Two cable looms enter a robot's foot behind a connector panel. Their first clamps must come out with that panel, so that a fitter can reach the plugs. Please design the piece that carries the clamps.

Take the centre of the panel's inner face as datum. The panel has two 6.6 mm holes on its centre line, 21 and 41 mm below the datum. They lie between two sockets, whose housings stand 50 mm apart, reach 11 mm inward and end 55.5 mm below the datum. The clamps are split blocks, 71 mm across, 30 deep and 58 high, each with two M6 screws 52 mm apart. Their loom bores are at mid-height, and belong 165 mm inward, 42 mm to each side and 31 mm below the datum.

Everything has to pass an opening 472 mm wide that reaches 68 mm below and above the datum. A fitter may lean on the clamps with 200 N in all. It is dry inside, but not heated. Yearly need: 1,500.

One bent strip does this: a short leg up the panel, one 90° bend, and a floor that runs inward under the clamps. It is laser cut from S235 and zinc plated, with no tooling.

The floor's top lies 60 mm below the datum, so that the clamps' bores come to 31 mm below. Its underside is at 66 mm and clears the opening's edge by 2 mm.

The strip is 46 mm wide, which leaves 2 mm to the socket on each side, and opens to 160 mm at the end, where the two clamps sit side by side. The 200 N act 162 mm from the middle of the upright leg: 32.4 N m over 46 × 6² / 6 = 276 mm³ is 117 MPa. A 4 mm sheet would reach 264 MPa and yield. The 6 mm also gives the M6 screws enough thread, so the two panel holes and four clamp holes are tapped and need no nuts.

The part in CadQuery (millimetres):

```python
"""Loom tray. Its origin lies on the panel's inner face, 12 mm below the brief's datum; x points down, and z inward."""

import cadquery as cq

CLAMP_HOLES = [(-26, 0), (26, 0)]
TRAY_CLAMPS = (-42, 42)

t = 6
r = 8
foot_length = 40
web_length = 131
head_length = 40
strip_width = 46
head_width = 160
hole_d = 6

x_out = foot_length + r + t
z_bend = t + r
z_head = z_bend + web_length

# Foot, bend and web, drawn from the side
strip = (
    cq.Workplane("XZ")
    .lineTo(foot_length, 0)
    .tangentArcPoint((x_out, z_bend), relative=False)
    .lineTo(x_out, z_head)
    .lineTo(x_out - t, z_head)
    .lineTo(x_out - t, z_bend)
    .tangentArcPoint((foot_length, t), relative=False)
    .lineTo(0, t)
    .close()
    .extrude(strip_width / 2, both=True)
    .copyWorkplane(cq.Workplane("XY"))
    .pushPoints([(9, 0), (29, 0)])
    .circle(hole_d / 2)
    .cutBlind(t)
)

# Wide head with the clamps' holes
head = (
    cq.Workplane("YZ", origin=(x_out - t, 0, z_head + head_length / 2))
    .rect(head_width, head_length)
    .pushPoints([(x + u, v) for x in TRAY_CLAMPS for u, v in CLAMP_HOLES])
    .circle(hole_d / 2)
    .extrude(t)
)

result = strip.union(head)
```
